The palm of a display figure's left hand carries four fingers and a thumb that are posed once; it holds nothing, and six a year are needed for indoor use. Measured from its upper end on the wrist's axis, a 22 mm bar with flats 12 mm apart enters 22 mm deep and has M3 threads across the flats 14 mm down, 6 mm to either side; the finger knuckles are 14 mm wide and have pegs 7 mm square and 9 mm long, which enter the palm from below. The thumb has the same peg, its first pivot lies 31 mm forward, 9 mm to the palm side and 27 mm down, and it points 45 degrees forward of straight down, leaning 25 degrees toward the palm side.

With no load to carry, the palm needs a natural shape and exact sockets. It is printed in resin, which gives both at six a year.

The body is 48 mm long, up to 64 mm wide and 28 mm thick, and thins toward the fingers. Four square sockets lie at 16 mm pitch, which leaves 2 mm between the knuckles. They have 0.1 mm of play a side for glue, and their square shape keeps each finger from turning. A round boss on the front edge gives the thumb's socket enough material, and the palm is cut away where the thumb's knuckle sits.

The wrist socket copies the bar's two flats with 0.3 mm of play, so the flats turn the hand and the two M3 screws only keep it on. Their heads sit in wells on the palm side, with 3.85 mm of resin under them.

CAD program (FreeCAD, mm):

```python
"""Hand."""

import math
import FreeCAD as App
import Part
from FreeCAD import Vector

RIGHT, LEFT = -1, 1
SIDES = (RIGHT, LEFT)
X, Y, Z = Vector(1, 0, 0), Vector(0, 1, 0), Vector(0, 0, 1)
SEAM = 0.3
WRIST_D = 22
WRIST_FLATS = 12
WRIST_TENON = 22
PALM_ROWS = [(-48, -35, 29, 11, 4), (-36, -34, 29, 13, 3.4), (-18, -29, 26, 14, 2.8), (0, -18, 18, 14, 2.4)]
FINGER_R = 6.5
KNUCKLE_H = 9
PEG = (7, 9)
DIGITS = [App.Placement(Vector(x, -2, PALM_ROWS[0][0] - KNUCKLE_H), App.Rotation()) for x in (-27, -11, 5, 21)]
DIGITS += [App.Placement(Vector(31, -9, -27), App.Rotation(X, -25) * App.Rotation(Y, -45) * App.Rotation(Z, -90))]
CLEARANCE = 3.4
COUNTERBORE = 6.5
GRIP = 4
DEEP = 90


def section(z, x0, x1, half, n):
    """A closed curve round z. n: 2 is an ellipse, 4 nearly square."""
    count, points = 20, []
    for k in range(count):
        t = 2 * math.pi * (k + 0.5) / count - math.pi
        r = (abs(math.cos(t)) ** n + abs(math.sin(t)) ** n) ** (-1 / n)
        points.append(Vector((x0 + x1) / 2 + (x1 - x0) / 2 * r * math.cos(t), half * r * math.sin(t), z))
    curve = Part.BSplineCurve()
    curve.interpolate(Points=points, PeriodicFlag=True, Parameters=[float(k) for k in range(count + 1)])
    return Part.Wire([curve.toShape()])


def even(rows, step):
    """Rows at even steps, on curves that pass through the given ones and never overshoot them."""
    steps = [math.hypot(b[0] - a[0], max(abs(v - u) for u, v in zip(a[1:4], b[1:4]))) for a, b in zip(rows, rows[1:])]
    rates = [[(v - u) / h for u, v in zip(a, b)] for a, b, h in zip(rows, rows[1:], steps)]
    slopes = [rates[0], *([2 * p * q / (p + q) if p * q > 0 else 0 for p, q in zip(a, b)] for a, b in zip(rates, rates[1:])), rates[-1]]
    starts = [sum(steps[:k]) for k in range(len(steps) + 1)]
    count, out = max(round(sum(steps) / step), 12), []
    for i in range(count + 1):
        s = i * starts[-1] / count
        k = max(k for k in range(len(steps)) if starts[k] <= s)
        t, h = (s - starts[k]) / steps[k], steps[k]
        out.append([(1 + 2 * t) * (1 - t) ** 2 * a + t * (1 - t) ** 2 * h * p + t * t * (3 - 2 * t) * b + t * t * (t - 1) * h * q for a, b, p, q in zip(rows[k], rows[k + 1], slopes[k], slopes[k + 1])])
    return out


def body(rows, step):
    """A smooth solid along z."""
    return Part.makeLoft([section(*r) for r in even(rows, step)], True, False, False, 8)


def peg(play=0):
    half = PEG[0] / 2 + play
    return Part.makeBox(2 * half, 2 * half, PEG[1] + 5 * play + 1, Vector(-half, -half, KNUCKLE_H - 1))


thumb = DIGITS[-1].toMatrix()
hand = body(PALM_ROWS, step=7)
ball = Part.makeCylinder(FINGER_R + 2, 2 * PEG[1], Vector(0, 0, KNUCKLE_H))  # the ball of the thumb
hand = hand.fuse(ball.transformed(thumb)).removeSplitter()
knuckle = Part.makeCylinder(FINGER_R + 3.5, 2 * KNUCKLE_H, Vector(0, 0, -KNUCKLE_H))
hand = hand.cut(knuckle.transformed(thumb))
hand = hand.cut([peg(0.1).transformed(root.toMatrix()) for root in DIGITS])

flats = WRIST_FLATS + SEAM
socket = Part.makeCylinder((WRIST_D + SEAM) / 2, WRIST_TENON, Vector(0, 0, -WRIST_TENON))
socket = socket.common(Part.makeBox(2 * WRIST_D, flats, WRIST_TENON, Vector(-WRIST_D, -flats / 2, -WRIST_TENON)))
hand = hand.cut(socket)

for s in SIDES:
    seat = Vector(s * 6, -WRIST_FLATS / 2 - GRIP, -14)
    well = Part.makeCylinder(COUNTERBORE / 2, DEEP, seat, -Y)
    clear = Part.makeCylinder(CLEARANCE / 2, GRIP, seat, Y)
    hand = hand.cut(well).cut(clear)

result = hand.removeSplitter()
Part.show(result)
```
